- Rear frame of a closed, fanless 12 N m brushed DC motor: carries rear bearing and brushes, sheds heat.
- Distances run rearward from the stator tube's end face. Tube register: bore 170, 6.5 deep.
- Angles run from the terminal box, anticlockwise seen from the drive end: brushes from 22.5°, frame studs from 45°, brake screws and pillars from 60°, tachometer screws from 90°.
- Eight brush holders, 45° apart, at 22.5: shank 27, head 30, shoulder at radius 90. A 2.9 mm rib under the shoulder, 13.3 behind the holder's axis, sets its angle.
- Bearing 62 x 16, front face at 41; a wave washer needs 2.8 behind it.
- Tachometer at 65: pilot 52, three M4 on an 82 circle.
- Brake at 95: pilot 94, three M6 on a 112 circle.
- Cover, bore 169.6, over the last 8 mm. Its three M5 pillars and four M6 frame studs (4 kN each) sit on a 146 circle.
- Terminal box on a flat 100 from the axis: M5 at ±40, at 60 and 73; two M5 earth screws at ±28.5, at 56.5; two cable ways at ±12.5, at 66.
- A 3 mm dowel in the tube's register, on top at radius 82.5, sets the brushes' neutral.
- Brush-lead carrier at 46: two M4 at radius 44.5, at 0° and 180°. Thermostat inside the rear wall: two M3, 24 apart, 66 below the axis.
- Three sealed sockets, M10 x 0.75, in the rear wall on the 146 circle, at 16°, -16° and -31°. The tachometer's lead leaves its recess at 0°.
- Stay within radius 130. Coolant splash.
- 2,000 a year.

The part must hold a bearing true to the tube and lose heat without a fan, so it is an aluminium casting with fins. At 2,000 a year a gravity die pays; a pressure die is harder to justify.

The die opens along the shaft, parting 42 mm behind the joint face. Fins therefore run lengthwise, with 1.5° of draft each way. They are 7.5 mm thick at the root, 4.6 mm at the tip, and reach radius 105. Between them, eight bosses give the brush heads depth ahead of the parting line; behind it, ribs save metal.

Tube spigot, bearing bore and tachometer register are turned from the front in one clamping, so they share one axis. The cup spigot and its O-ring groove are turned from behind. The rear wall is 7 mm thick, with 8 mm bosses that lengthen the brake's threads. Each brush bore opens at 30° from radius 102, to lead in a cap's O-ring. Half a hole beside each seat squares the holder to the commutator.

The spigot has 0.06 mm of play in the tube, and coolant would creep in through a dry joint. An O-ring's groove doesn't fit, since the neutral dowel's hole lies only 0.9 mm under the spigot's surface. The spigot and its shoulder therefore get an anaerobic flange sealant when the motor is closed; not silicone, whose vapour wears the brushes. It is a flexible grade, since the aluminium spigot outgrows the steel tube as the motor warms. It cures only on clean, bare metal, so paint stays off both sides of the joint. Whoever opens the joint later cleans it and seals it afresh.

The model, in CadQuery:

```python
"""Brush housing.

z runs along the shaft toward the drive end, with 0 on the motor's mounting face; x points to the terminal box, y up.
The stator tube's end face lies at z = -156, so a distance d in the brief is z = -156 - d.
"""

import math
import cadquery as cq

PITCH = {2.5: 0.45, 3: 0.5, 4: 0.7, 5: 0.8, 6: 1, 8: 1.25, 10: 1.5}
CLEARANCE_HOLE = {3: 3.4, 4: 4.5, 5: 5.5, 6: 6.6, 8: 9}
SPIGOT_PLAY = 0.06  # filled with anaerobic flange sealant when the motor is closed
BEARING_PLAY = 0.015  # H7
LEAD_IN = 0.5
DRAFT = 1.5
STOCK = 1.5  # on the machined faces of castings
FLANGE_T, NECK_L = 18, 2
TUBE_L = 136
HOUSING_L = 87
Z_TUBE = -FLANGE_T - NECK_L
Z_JOINT = Z_TUBE - TUBE_L
Z_CUP = Z_JOINT - HOUSING_L
Z_PARTING = -198
Z_BRUSH = -178.5
REAR_BEARING = (30, 62, 16)  # 6206
Z_REAR_BEARING = -197  # its front face
WAVE_H = 2.8
Z_WAVE = Z_REAR_BEARING - REAR_BEARING[2] - WAVE_H
DOWEL_L = 10
DOWEL_SLIP = 3.1  # its hole in the piece that lifts off
TIE_R = 73
DIAGONALS = [45, 135, 225, 315]
REGISTER_D, REGISTER_L = 170, 5
POLES = 8
POLE_ANGLES = [360 / POLES * (k + 0.5) for k in range(POLES)]
NEUTRAL_R = 82.5
NEUTRAL_ANGLE = 90
NEUTRAL_RIB = 9
SHELL_R, COLLAR_STEP = 88.2, 0.1  # at the parting line; the step where the fins end
BEAD_H, BEAD_W = 0.4, 2  # the ridge along the parting line
FIN_R, FIN_ROOT, FIN_TIP, FIN_END_R = 105, 7.5, 4.6, 101.5
FIN_FRONT, FIN_REAR = 36.5, 40  # lengths from the parting line
BOSS_R, BOSS_W = 104, 35
ROOT_FILLET, TIP_FILLET = 2, 1.7
ROOM_R, ROOM_FILLET = 81, 2.5
CUP_SPIGOT_L, WALL_T = 8, 7
Z_BACK = Z_CUP - CUP_SPIGOT_L
Z_FLOOR = Z_BACK + WALL_T
HUB_R, DISH_R, Z_DISH = 38, 53, -215
RECESS_D, Z_RECESS, TACHO_PILOT = 94, -221, 52
BRAKE_BOSS_D, BRAKE_BOSS_H = 14, 8
CAP_BORE = 30
CAP_LEAD_IN, CAP_LEAD_ANGLE = 102, 30  # from this radius outward, for the cap's O-ring
HOLDER_BORE, HOLDER_SEAT, HOLDER_BORE_END = 27, 90, 74
CLOCK_D, CLOCK_Y, CLOCK_END = 3, -13.3, 84  # half a hole in the seat's wall squares the brush to the bars
RING_POST_R, RING_POST_W, RING_POST_THREAD, Z_RING_POST = 44.5, 9, 10, -202  # two, under the ring carrier
TIE_CONE = (10, 2.5)  # diameter and depth of the lead-in for each stud
PAD_X, PAD_W, Z_PAD = 100, 116, Z_PARTING + 0.5
PAD_POCKET = (33, 52, 92)  # from and to y, out to x
BOX_SCREWS = [(y, z) for y in (40, -40) for z in (-216, -229)]
EARTH_SCREWS, EARTH_THREAD = [(y, -212.5) for y in (28.5, -28.5)], 13  # for the bonding lead and for the supply's earth core
DUCT_D, DUCT_END = 22, 72
DUCTS = [(y, -222) for y in (12.5, -12.5)]  # for the armature leads and for the signals
TACHO_SLOT, TACHO_RIB = (42, 77, 6, 10), (14, 7)  # the lead's way out of the recess: from and to x, width, depth; width and height of the rib under it
WALL_SOCKETS = {"Brake": 16, "Tachometer": -16, "Coder": -31}  # angles of the sealed M8 sockets in the rear wall
SOCKET_THREAD = 10
SOCKET_TAIL = 12
STAT_Y, STAT_PITCH = -66, 24  # thermostat
THIRDS = [60, 180, 300]  # brake screws and cup pillars
CUP_D = 172
CUP_T = 1.2
CUP_BORE = CUP_D - 2 * CUP_T
CUP_PLAY = 0.4
CUP_GROOVE_W = 3.4
CUP_GROOVE_D = CUP_BORE - 4
Z_CUP_SEAL = Z_CUP - 3.7
PILLAR = (5, 8, 100, 8, 10)
TACHO_PCD = 82
TACHO_SCREWS = [90, 210, 330]
BRAKE_PCD = 112


def polar(radius, angle):
    return radius * math.cos(math.radians(angle)), radius * math.sin(math.radians(angle))


def slope(length, angle=DRAFT):
    return length * math.tan(math.radians(angle))


def chamfered(outline):
    """The outline with each marked corner replaced by the two ends of its chamfer."""
    points = []
    for k, (r, z, *size) in enumerate(outline):
        for other in (outline[k - 1], outline[(k + 1) % len(outline)]) if size else ():
            part = size[0] / math.dist((r, z), other[:2])
            points.append((r + (other[0] - r) * part, z + (other[1] - z) * part))
        if not size:
            points.append((r, z))
    return points


def polygon(*points):
    return cq.Face.makeFromWires(cq.Wire.makePolygon([cq.Vector(*p) for p in points], close=True))


def disc(radius):
    return cq.Face.makeFromWires(cq.Wire.makeCircle(radius, cq.Vector(0, 0, 0), cq.Vector(0, 0, 1)))


def fillet_corners(face, radius, chosen=lambda x, y, z: True):
    return face.fillet2D(radius, [v for v in face.Vertices() if chosen(*v.toTuple())])


def drafted(face, length, taper=DRAFT):
    return cq.Workplane("XY").add(face.outerWire()).toPending().extrude(length, taper=taper)


def turned(outline, rounded=(), radius=0):
    """The outline revolved about z; the corners in rounded get a fillet."""
    section = polygon(*[(r, 0, z) for r, z in chamfered(outline)])
    if rounded:
        section = fillet_corners(section, radius, lambda x, y, z: any(math.dist((x, z), p) < 1e-4 for p in rounded))
    return cq.Workplane("XZ").add(section.outerWire()).toPending().revolve(360, (0, 0, 0), (0, 1, 0))


def cone(bottom, top, height, x, y, z):
    return cq.Solid.makeCone(bottom, top, height, cq.Vector(x, y, z), cq.Vector(0, 0, 1))


def bore(places, diameter, depth):
    """A hole down from each of the places."""
    return places.circle(diameter / 2).extrude(-depth, combine=False)


def tap_drill(size):
    return round(size - PITCH[size], 2)


def blind_depth(size, thread):
    return thread + 3 * PITCH[size]


def blind_thread(places, size, thread):
    return bore(places, size, thread).union(bore(places, tap_drill(size), blind_depth(size, thread)))


def facing_front(points, z):
    return cq.Workplane("XY", origin=(0, 0, z)).pushPoints(points)


def facing_back(points, z):
    """Places whose own z points to the rear; x stays."""
    return cq.Workplane(cq.Plane((0, 0, z), (1, 0, 0), (0, 0, -1))).pushPoints([(x, -y) for x, y in points])


def on_pad(points):
    return cq.Workplane("YZ", origin=(PAD_X, 0, 0)).pushPoints(points)


REAR_SEAT_R = (REAR_BEARING[1] + BEARING_PLAY) / 2
NEUTRAL = polar(NEUTRAL_R, NEUTRAL_ANGLE)
Z_SPIGOT, Z_HUB_FACE = Z_JOINT + REGISTER_L, Z_REAR_BEARING
SPIGOT_INSIDE = NEUTRAL_R - NEUTRAL_RIB / 2 - 1
HOUSING_FRONT = [(SHELL_R + 1, Z_JOINT), ((REGISTER_D - SPIGOT_PLAY) / 2, Z_JOINT), ((REGISTER_D - SPIGOT_PLAY) / 2, Z_SPIGOT, LEAD_IN), (SPIGOT_INSIDE, Z_SPIGOT)]
HOUSING_BORE = [(HUB_R + 1, Z_HUB_FACE), (REAR_SEAT_R, Z_HUB_FACE, LEAD_IN), (REAR_SEAT_R, Z_WAVE), (TACHO_PILOT / 2, Z_WAVE, LEAD_IN)]
HOUSING_RECESS = [(TACHO_PILOT / 2, Z_RECESS, LEAD_IN), (RECESS_D / 2, Z_RECESS), (RECESS_D / 2, Z_BACK, LEAD_IN)]
HOUSING_REAR = [((CUP_BORE - CUP_PLAY) / 2, Z_BACK, 1), ((CUP_BORE - CUP_PLAY) / 2, Z_CUP), (SHELL_R + 1, Z_CUP)]
RING_POSTS = [(side * RING_POST_R, 0) for side in (1, -1)]


def finned_half(front):
    """The shell from the parting line to the fins' ends: a fin between each two brushes, and at each brush a boss in front and two ribs behind. Beside the terminal box's pad the rear half has neither fins nor ribs."""
    length, way = (FIN_FRONT, 1) if front else (FIN_REAR, -1)
    beside_pad = lambda angle: not front and math.cos(math.radians(angle)) > 0.5
    turn = lambda face, angle: face.moved(cq.Location(cq.Vector(0, 0, 0), cq.Vector(0, 0, 1), angle))
    fin = polygon((SHELL_R - 1, -FIN_ROOT / 2), (FIN_R, -FIN_TIP / 2), (FIN_R, FIN_TIP / 2), (SHELL_R - 1, FIN_ROOT / 2))
    foot, edge = ROOM_R, BOSS_W / 2
    if front:
        at_brush = [polygon((foot, -edge - 1), (BOSS_R, -edge), (BOSS_R, edge), (foot, edge + 1))]
    else:
        at_brush = [
            polygon((foot, edge - FIN_ROOT + 1), (BOSS_R, edge - FIN_TIP), (BOSS_R, edge), (foot, edge + 1)),
            polygon((foot, -edge - 1), (BOSS_R, -edge), (BOSS_R, FIN_TIP - edge), (foot, FIN_ROOT - edge - 1)),
        ]
    ribs = [turn(fin, a) for a in range(0, 360, 360 // POLES) if not beside_pad(a)]
    ribs += [turn(face, a) for a in POLE_ANGLES if not beside_pad(a) for face in at_brush]
    section = disc(SHELL_R).fuse(*ribs).clean().Faces()[0]
    section = fillet_corners(section, ROOT_FILLET, lambda x, y, z: abs(y) > 0.1 and math.hypot(x, y) < SHELL_R + 1)
    section = fillet_corners(section, TIP_FILLET, lambda x, y, z: math.hypot(x, y) > BOSS_R - 1)
    half = drafted(section, length).cut(turned([(FIN_END_R, length), (FIN_END_R + 8, length), (FIN_END_R + 8, length - 8)]))
    return half.rotate((0, 0, 0), (1, 0, 0), 90 - 90 * way).translate((0, 0, Z_PARTING))


def box_pad():
    """The table for the terminal box, cored from behind under both ends."""
    first, last, roof = PAD_POCKET
    end = PAD_X + STOCK + 1
    section = polygon((50, -PAD_W / 2), (end, -PAD_W / 2), (end, PAD_W / 2), (50, PAD_W / 2))
    pad = drafted(fillet_corners(section, TIP_FILLET, lambda x, y, z: x > PAD_X), FIN_REAR)
    for low, high in ((first + 1, last - 1), (1 - last, -first - 1)):
        pocket = polygon((0, low), (roof, low), (roof, high), (0, high)).cut(disc(SHELL_R + 1)).Faces()[0]
        pad = pad.cut(drafted(fillet_corners(pocket, 2.5), FIN_REAR - WALL_T, -DRAFT).translate((0, 0, WALL_T)))
    return pad.rotate((0, 0, 0), (1, 0, 0), 180).translate((0, 0, Z_PARTING))


def housing_room():
    """The commutator's room, open to the front, round the bearing hub and the dish."""
    top, hub = Z_SPIGOT + STOCK, Z_HUB_FACE + STOCK
    cored = TACHO_PILOT / 2 - STOCK
    corners = [(ROOM_R - slope(top - Z_FLOOR, 1.2), Z_FLOOR), (DISH_R + 1, Z_FLOOR), (DISH_R, Z_DISH), (HUB_R + 0.6, Z_DISH)]
    seat = REAR_BEARING[1] / 2 - STOCK
    floor = (seat - 0.6, Z_WAVE + STOCK)
    outline = [(0, top), (ROOM_R, top), *corners, (HUB_R, hub), (seat, hub), floor, (cored, Z_WAVE + STOCK), (cored - 0.4, Z_RECESS - STOCK), (0, Z_RECESS - STOCK)]
    room = turned(outline, [*corners, floor], ROOM_FILLET)
    for a in THIRDS:
        room = room.cut(cone(BRAKE_BOSS_D / 2 + 0.4, BRAKE_BOSS_D / 2, BRAKE_BOSS_H, *polar(BRAKE_PCD / 2, a), Z_FLOOR))
    # rib for the dowel
    room = room.cut(cone(NEUTRAL_RIB / 2 + slope(top - Z_FLOOR), NEUTRAL_RIB / 2, top - Z_FLOOR, *NEUTRAL, Z_FLOOR))
    posts = (
        facing_back([(HUB_R + 1, 0), (-HUB_R - 1, 0)], Z_RING_POST)
        .slot2D(2 * (RING_POST_R - HUB_R - 1) + RING_POST_W, RING_POST_W)
        .extrude(Z_RING_POST - Z_DISH, taper=-DRAFT)
    )
    tacho_rib = (
        facing_back([(ROOM_R / 2, 0)], Z_FLOOR + TACHO_RIB[1])
        .rect(ROOM_R, TACHO_RIB[0])
        .extrude(TACHO_RIB[1], taper=-2 * DRAFT)
    )
    room = room.cut(posts).cut(tacho_rib)
    mouth, depth = TIE_CONE[0] / 2, TIE_CONE[1]
    for a in DIAGONALS:
        x, y = polar(TIE_R, a)
        room = room.union(cone(mouth - depth, mouth, depth, x, y, Z_FLOOR - depth))
        room = room.union(cone(mouth, mouth + 0.2, ROOM_FILLET, x, y, Z_FLOOR))
    return room


def housing_casting():
    shell = lambda z: (SHELL_R - COLLAR_STEP - slope(abs(z - Z_PARTING)), z)
    top, bottom = Z_SPIGOT + STOCK, Z_BACK - STOCK
    floor = (RECESS_D / 2 - STOCK - 0.9, Z_RECESS - STOCK)
    return (
        finned_half(front=True)
        .union(finned_half(front=False))
        .union(turned([(0, top), shell(top), shell(Z_PARTING + FIN_FRONT - 1), (0, Z_PARTING + FIN_FRONT - 1)]))
        .union(turned([(0, bottom), shell(bottom), shell(Z_PARTING - FIN_REAR + 1), (0, Z_PARTING - FIN_REAR + 1)]))
        .union(turned([(ROOM_R, Z_PARTING), (SHELL_R - COLLAR_STEP, Z_PARTING - BEAD_W / 2), (SHELL_R + BEAD_H, Z_PARTING), (SHELL_R - COLLAR_STEP, Z_PARTING + BEAD_W / 2)]))
        .union(box_pad())
        .cut(housing_room())
        .cut(turned([(0, floor[1]), floor, (RECESS_D / 2 - STOCK, bottom), (0, bottom)], [floor], ROOM_FILLET))
    )


housing = housing_casting()

# turned: tube spigot, bearing bore and tachometer register from the front; recess, cup spigot and O-ring groove from behind
ahead, behind = Z_SPIGOT + 2 * STOCK, Z_BACK - 2 * STOCK
housing = housing.cut(turned([*HOUSING_FRONT, (SPIGOT_INSIDE, ahead), (SHELL_R + 1, ahead)]))
housing = housing.cut(turned([(0, ahead), (HUB_R + 1, ahead), *HOUSING_BORE, *HOUSING_RECESS, *HOUSING_REAR, (SHELL_R + 1, behind), (0, behind)]))
groove = (
    cq.Workplane("XY", origin=(0, 0, Z_CUP_SEAL))
    .circle(SHELL_R)
    .circle(CUP_GROOVE_D / 2)
    .extrude(CUP_GROOVE_W / 2, both=True)
)
housing = housing.cut(groove)
housing = housing.cut(bore(facing_front([NEUTRAL], Z_SPIGOT), DOWEL_SLIP, DOWEL_L / 2))
housing = housing.cut(blind_thread(facing_front(RING_POSTS, Z_RING_POST), 4, RING_POST_THREAD))

# seats of the brush holders
holder_seat = (
    cq.Workplane("XZ", origin=(0, 0, Z_BRUSH))
    .polyline([
        (HOLDER_BORE_END, 0),
        (HOLDER_BORE_END, HOLDER_BORE / 2),
        (HOLDER_SEAT, HOLDER_BORE / 2),
        (HOLDER_SEAT, CAP_BORE / 2),
        (CAP_LEAD_IN, CAP_BORE / 2),
        (FIN_R, CAP_BORE / 2 + slope(FIN_R - CAP_LEAD_IN, CAP_LEAD_ANGLE)),
        (FIN_R, 0),
    ])
    .close()
    .revolve(360, (0, 0, 0), (1, 0, 0))
)
clock = cq.Workplane("YZ", origin=(CLOCK_END, 0, Z_BRUSH + CLOCK_Y)).circle(CLOCK_D / 2).extrude(FIN_R - CLOCK_END)
holder_seat = holder_seat.union(clock)
for a in POLE_ANGLES:
    housing = housing.cut(holder_seat.rotate((0, 0, 0), (0, 0, 1), a))

# pad of the terminal box
housing = housing.cut(
    cq.Workplane("XY", origin=(PAD_X, 0, Z_PAD - 2 * FIN_REAR)).box(10, 2 * PAD_W, 2 * FIN_REAR, centered=(False, True, False))
)
housing = housing.cut(bore(on_pad(DUCTS), DUCT_D, PAD_X - DUCT_END))
housing = housing.cut(bore(on_pad(BOX_SCREWS), 5, PAD_X - PAD_POCKET[2] + 2))  # M5
housing = housing.cut(blind_thread(on_pad(EARTH_SCREWS), 5, EARTH_THREAD))

# rear wall
housing = housing.cut(bore(facing_back([polar(TIE_R, a) for a in DIAGONALS], Z_BACK), CLEARANCE_HOLE[6], WALL_T + 1))
housing = housing.cut(bore(facing_back([polar(TIE_R, a) for a in THIRDS], Z_BACK), PILLAR[0], WALL_T + 1))
housing = housing.cut(blind_thread(facing_back([polar(BRAKE_PCD / 2, a) for a in THIRDS], Z_BACK), 6, WALL_T + BRAKE_BOSS_H))
housing = housing.cut(bore(facing_back([(side * STAT_PITCH / 2, STAT_Y) for side in (1, -1)], Z_BACK), 3, WALL_T + 1))  # M3
housing = housing.cut(blind_thread(facing_back([polar(TACHO_PCD / 2, a) for a in TACHO_SCREWS], Z_RECESS), 4, Z_DISH - Z_RECESS + 1))
housing = housing.cut(bore(facing_back([polar(TIE_R, a) for a in WALL_SOCKETS.values()], Z_BACK), SOCKET_THREAD, SOCKET_TAIL))
first, last, width, depth = TACHO_SLOT
housing = housing.cut(
    cq.Workplane("XY", origin=((first + last) / 2, 0, Z_BACK)).slot2D(last - first, width).extrude(depth)
)

result = housing
```
